When a delivery robot leans with all its weight on one drive wheel, that wheel's arm swings up until its nose meets a rubber buffer. Your part holds this buffer.

Datum: top of the 8 mm steel base plate, the arm's middle plane (x = 0) and the wheel's axle (y = 0), mm. The nose ends its swing at y = −3, height 65.6, and pushes straight up with up to 300 N. The buffer is 15 in diameter and 8 high, with an M4 stud 6 long.

The base plate is open from y = −30 on, and another buffer stands on it between y = −48 and −32. It has M5 threads at x ±10, y = −73. Nothing may stand in the arm's way between the buffer and the plate, and the deck above begins at height 162. Left and right are alike: 6,000 a year.

The buffer has to hang over an opening, so the part is a bracket that stands behind the opening and reaches over it: foot, wall and roof, bent from 5 mm mild steel, 40 mm wide and zinc plated.

The roof's underside lies at 65.6 + 8 = 73.6 mm, so the buffer just meets the nose at the end of its swing. The wall's face is at y = −50, 2 mm behind the other buffer.

The worst section is not the roof but the foot, between its screw holes. The load acts 70 mm from there: 300 × 70 = 21,000 N mm on 29 × 5² / 6 = 121 mm³ gives 174 MPa, against 235 for this steel. Thinner sheet would bend: at 4 mm it would be 272 MPa.

The foot runs 12 mm past the screws and presses there on the plate, so each M5 screw is pulled with about 1 kN, which it bears easily.

CAD program (build123d, mm):

```python
"""Bump stop. Heights here count from the floor: the base plate's top, the brief's datum, lies at z = 90."""

from math import copysign, radians, tan
from build123d import *

UP = (0, 0, 1)
CLEAR = {3: 3.4, 4: 4.5, 5: 5.5, 6: 6.6}
BASE_Z = 82
BASE_T = 8
BASE_TOP = BASE_Z + BASE_T
SIDES = (-1, 1)
SWING = 10
HANGER_H = 46
PIVOT_Y, PIVOT_Z = 86, BASE_Z - HANGER_H  # low: braking or backing takes 0.4 of the tyre's pull off its load
ARM_NOSE = (-107, 95.5)
NOSE_R = 7
NOSE_UP = Vector(PIVOT_Y, PIVOT_Z) + Vector(ARM_NOSE).rotate(Axis.Z, -SWING)  # y, z
BUFFER_H = 8
BUMP_Y = round(NOSE_UP.X)
STOP_T, STOP_W, STOP_Y, STOP_Z, STOP_FOOT, STOP_PITCH = 5, 40, -50, round(NOSE_UP.Y + NOSE_R + BUFFER_H, 1), 23, 20


def peg(at, way, d, length, draft=0.0):
    """A cylinder from a point along a direction; with draft it widens on the way."""
    plane = Plane(at, z_dir=way)
    if draft:
        return Solid.make_cone(d / 2, d / 2 + length * tan(radians(draft)), length, plane)
    return Solid.make_cylinder(d / 2, length, plane)


def bore(d, way, depth, points):
    for at in points:
        add(peg(at, way, d, depth), mode=Mode.SUBTRACT)


def folded(line, t):
    """The section of a sheet along a middle line; bends have an inner radius of one thickness."""
    points = [Vector(p) for p in line]
    ways = [(b - a).normalized() for a, b in zip(points, points[1:])]
    lefts = [Vector(-w.Y, w.X) * t / 2 for w in ways]
    shifts = [lefts[0], *((a + b) / (1 + a.dot(b) / a.dot(a)) for a, b in zip(lefts, lefts[1:])), lefts[-1]]
    with BuildSketch(mode=Mode.PRIVATE) as section:
        Polygon(*(p - s for p, s in zip(points, shifts)), *(p + s for p, s in zip(points[::-1], shifts[::-1])), align=None)
        for p, s, a, b in zip(points[1:], shifts[1:], ways, ways[1:]):
            inward = s * copysign(1, a.cross(b).Z)
            fillet(section.vertices().sort_by_distance(p + inward)[0], t)
            fillet(section.vertices().sort_by_distance(p - inward)[0], 2 * t)
    return section.sketch


y, foot, roof = STOP_Y - STOP_T / 2, BASE_TOP + STOP_T / 2, STOP_Z + STOP_T / 2
with BuildPart() as stop:
    with BuildSketch(Plane.YZ):
        add(folded([(STOP_Y - STOP_FOOT - 12, foot), (y, foot), (y, roof), (BUMP_Y + 9, roof)], STOP_T))
    extrude(amount=STOP_W / 2, both=True)
    bore(CLEAR[5], UP, STOP_T, [(s * STOP_PITCH / 2, STOP_Y - STOP_FOOT, BASE_TOP) for s in SIDES])
    bore(4, UP, STOP_T, [(0, BUMP_Y, STOP_Z)])

result = stop.part
```
